A 0.4 mm steel wire rope pulls the printer's carriage, and three idler pulleys guide it. I'd like one part for all three, 150,000 a year.

At the right, two pulleys sit one above the other on a pivot with a 4 mm shoulder, 16.3 mm long. The wire's two runs pass 2.3 mm and 13.7 mm above the seat and turn 90°. At the left, one pulley sits on a 4 mm shoulder 8.3 mm long. There the wire makes a half turn from one run to the other, so it has to leave 11.4 mm from where it arrived, measured between wire centres; its plane is 5.7 mm from the seat. The pivots' heads are 7 mm across. The tension in the wire reaches 7 N, and its motion reverses with every printed line.

The left-hand half turn sets the diameter: wire centres 11.4 mm apart mean a groove bottom of 11.0 mm.

The three places differ only in the height of the wire, so I put the groove off centre, 2.3 mm from one end of a hub 8 mm long. Standing upright, it serves the lower run. Turned over on top of the first, it serves the upper run at 16 − 2.3 = 13.7 mm. Turned over at the left, it gives 8 − 2.3 = 5.7 mm. The shoulders leave 0.3 mm of end play.

I mould it in acetal, which runs dry on steel. The worst load, 14 N at the left, is 14/(4 × 8) = 0.4 MPa on average in the 4.2 mm bore. It acts only 2.3 mm from the hub's end, so it bears on 3 × 2.3 = 6.9 mm of the length and peaks at that end at 2 × 14/(4 × 6.9) = 1.0 MPa, still light for acetal. The groove is 1 mm deep and opens from 0.4 to 1.4 mm, so the wire finds its way back to the bottom. Two side cores form it.

The part in FreeCAD (millimetres):

```python
"""Pulley."""

import FreeCAD as App
import Part
from FreeCAD import Vector

DRUM_D = 11.4
WIRE = 0.4
PULLEY_LENGTH = 8

r, z = (DRUM_D - WIRE) / 2, PULLEY_LENGTH - DRUM_D / 2

# An outline of (radius, z) revolved about z.
outline = [
    (2.1, 0),
    (3.6, 0),
    (3.7, z - 1.6),
    (r + 1, z - 1.6),
    (r + 1, z - 0.7),
    (r, z - 0.2),
    (r, z + 0.2),
    (r + 1, z + 0.7),
    (r + 1, z + 1.6),
    (3.7, z + 1.6),
    (3.6, PULLEY_LENGTH),
    (2.1, PULLEY_LENGTH),
]
wire = Part.makePolygon([Vector(x, 0, h) for x, h in outline + outline[:1]])
pulley = Part.Face(wire).revolve(Vector(0, 0, 0), Vector(0, 0, 1), 360)

result = pulley
Part.show(result)
```
